Four planets in the last stage of a small gearbox must turn a coupling that takes a 6 mm shaft with a flat 0.5 mm deep, ending 19.5 mm ahead of the bracket's face. Measured from that face, two 6 × 13 × 5 mm bearings, with inner rings 8.2 mm across, lie from 13 to 8 mm behind and from 4.3 mm behind to 0.7 mm ahead; the planets, 8 mm wide and 6.6 mm over their tips, lie 24.1 to 16.1 mm behind on a 6 mm radius, each on needles round a 2 mm pin 11.8 mm long, and a sun 6.7 mm over its tips enters between them from the rear. The room round the planets is 17.5 mm across and runs from 25.8 to 13 mm behind the face, knocks reach 6 N m, the coupling adds 50 N across and 25 N along, and 3,000 shafts are needed a year.

The planets' pins set the shape. Each carries 6,000/(4 × 6) = 250 N. Held at one end it would bend at 250 × 4.1/0.785 = 1,310 MPa; held at both ends over 8.2 mm, it sees 250 × 8.2/8/0.785 = 326 MPa. The shaft therefore ends in a 17 mm cage with two cheeks and four open windows, 8 mm wide, through which the planets slide in.

Each pair of pin holes is reamed in one pass from the rear. The last 0.5 mm stays at 1.8 mm and stops the pin. A 7 mm hole in the rear cheek admits the sun.

Cage and shaft are turned from one bar of 42CrMo4, so no joint has to carry the torque. Shear at the flat is 16 × 6,000/(π × 5.5³) = 184 MPa.

An 8 mm shoulder touches only the rear bearing's inner ring, and a circlip groove at the front bearing's front face completes the thrust path. The journals are 6.002 mm, a light grip that spares the bearings' play.

CAD program (OpenSCAD, mm):

```openscad
// Output shaft. z = 0 is the cage's rear face, 25.7 mm behind the bracket's face; z runs toward the coupling.
// Sizes that end in _AT are stations from the motor's face, 56 mm behind the bracket's face.

$fn = 96;
eps = 0.01;

EDGE = 0.2;  // broken edges
LEAD = 0.3;  // lead-in of fits
REGISTER = 0.005;  // off the shaft's end, so that it slides into the coupling
BEARING_GRIP = 0.002;  // on a journal; more would take up a miniature bearing's play
MODULE = 0.3;
RING_TEETH = 60;
LAST_PLANET_TEETH = 20;
LAST_ORBIT = MODULE * (RING_TEETH - LAST_PLANET_TEETH) / 2;
LAST_PLANETS = 4;
PLANET_W = 3;
LAST_PLANET_W = 8;
PIN_HOLE = 2;
LAST_PIN_L = 11.8;
CARRIER_D = 17;
CARRIER_T = 2.2;
FLOAT = 0.1;  // each side of a planet
// the two cheeks of the output carrier, which hold both ends of its pins
CAGE_BACK = 1.5;
CAGE_FRONT = 2.6;
WINDOW_W = 8;
WINDOW_L = LAST_PLANET_W + 2 * FLOAT;
WINDOW_CORNER = 1;
CAGE_L = CAGE_BACK + WINDOW_L + CAGE_FRONT;
PIN_STOP_D = 1.8;  // the unreamed end of each hole stops an output pin
SUN_HOLE = 7;  // passes the sun, and leaves enough of the rear cheek to cover the needles' ends
WASHER_T = 0.3;
SUN_L = CARRIER_T + WASHER_T + PLANET_W;
BODY_D = 22;
FLANGE_T = 3;
NECK_L = 10;
BARREL_L = 40;
RIM_T = 3;
REAR_SPIGOT_L = 4.8;
NOSE_L = 0.7;
FRONT_SPIGOT_L = 10;
SHAFT_D = 6;
SHAFT_OUT = 19.5;
FLAT_DEPTH = 0.5;
FLAT_L = 15;
FLAT_ANGLE = 125;
JOURNAL_D = SHAFT_D + BEARING_GRIP;
SHOULDER_D = 8;
BEARING_PROUD = 0.7;  // the front bearing's outer ring is pressed in, and is the mounting pilot
// DIN 471 for a 6 mm shaft
CLIP_T = 0.7;
GROOVE_D = 5.7;
GROOVE_W = 0.8;
BARREL_AT = FLANGE_T + NECK_L;
NOSE_AT = BARREL_AT + REAR_SPIGOT_L;
ADAPTER_L = NOSE_AT + NOSE_L;
HOUSING_AT = BARREL_AT + BARREL_L - FRONT_SPIGOT_L;
HOUSING_L = FRONT_SPIGOT_L + RIM_T;
FACE_AT = HOUSING_AT + HOUSING_L;
STAGE_L = SUN_L + 2 * FLOAT;
WASHER_AT = [for (i = [0:2]) ADAPTER_L + i * STAGE_L];
PLANET_AT = [for (i = [0:2]) WASHER_AT[i] + WASHER_T + FLOAT + (i == 2 ? CAGE_BACK + FLOAT : 0)];
CARRIER_AT = [
    PLANET_AT[0] + PLANET_W + FLOAT,
    PLANET_AT[1] + PLANET_W + FLOAT,
    PLANET_AT[2] - FLOAT - CAGE_BACK
];
CLIP_AT = FACE_AT + BEARING_PROUD;
SHAFT_L = FACE_AT + SHAFT_OUT - CARRIER_AT[2];
SHOULDER_END = HOUSING_AT - CARRIER_AT[2];
GROOVE_END = CLIP_AT + CLIP_T - CARRIER_AT[2];

module bore(d, start, end) {
    translate([0, 0, start])
        cylinder(d = d, h = end - start);
}

module pin_hole(depth) {
    bore(PIN_HOLE, -eps, depth);
    translate([0, 0, -eps])
        cylinder(r1 = (PIN_HOLE + EDGE) / 2 + eps, r2 = (PIN_HOLE - EDGE) / 2, h = EDGE + eps);
}

// one for each planet
module windows() {
    for (a = [0, 90])
        rotate([0, 0, a])
            rotate([90, 0, 90])
                linear_extrude(BODY_D, center = true)
                    translate([0, CAGE_BACK + WINDOW_L / 2])
                        offset(r = WINDOW_CORNER)
                            square([WINDOW_W - 2 * WINDOW_CORNER, WINDOW_L - 2 * WINDOW_CORNER], center = true);
}

module turned() {
    end_r = (SHAFT_D - REGISTER) / 2;
    rotate_extrude()
        polygon(concat(
            [
                [0, 0],
                [CARRIER_D / 2 - EDGE, 0],
                [CARRIER_D / 2, EDGE],
                [CARRIER_D / 2, CAGE_L - EDGE],
                [CARRIER_D / 2 - EDGE, CAGE_L]
            ],
            // fillet at the foot of the shoulder
            [for (a = [270:-7.5:180])
                [SHOULDER_D / 2 + EDGE + EDGE * cos(a), CAGE_L + EDGE + EDGE * sin(a)]],
            [
                [SHOULDER_D / 2, SHOULDER_END],
                // grinding relief
                [GROOVE_D / 2, SHOULDER_END],
                [GROOVE_D / 2, SHOULDER_END + GROOVE_W],
                [JOURNAL_D / 2, SHOULDER_END + GROOVE_W],
                // circlip groove
                [JOURNAL_D / 2, GROOVE_END - GROOVE_W],
                [GROOVE_D / 2, GROOVE_END - GROOVE_W],
                [GROOVE_D / 2, GROOVE_END],
                [end_r, GROOVE_END],
                [end_r, SHAFT_L - LEAD],
                [end_r - LEAD, SHAFT_L],
                [0, SHAFT_L]
            ]
        ));
}

difference() {
    turned();
    // flat
    rotate([0, 0, FLAT_ANGLE])
        translate([SHAFT_D / 2 - FLAT_DEPTH, -SHAFT_D / 2, SHAFT_L - FLAT_L])
            cube([SHAFT_D, SHAFT_D, FLAT_L + eps]);
    bore(SUN_HOLE, -eps, CAGE_BACK + WINDOW_L / 2);
    windows();
    for (i = [0:LAST_PLANETS - 1])
        rotate([0, 0, i * 360 / LAST_PLANETS])
            translate([LAST_ORBIT, 0, 0]) {
                bore(PIN_STOP_D, -eps, CAGE_L + eps);
                pin_hole(LAST_PIN_L);
            }
}
```
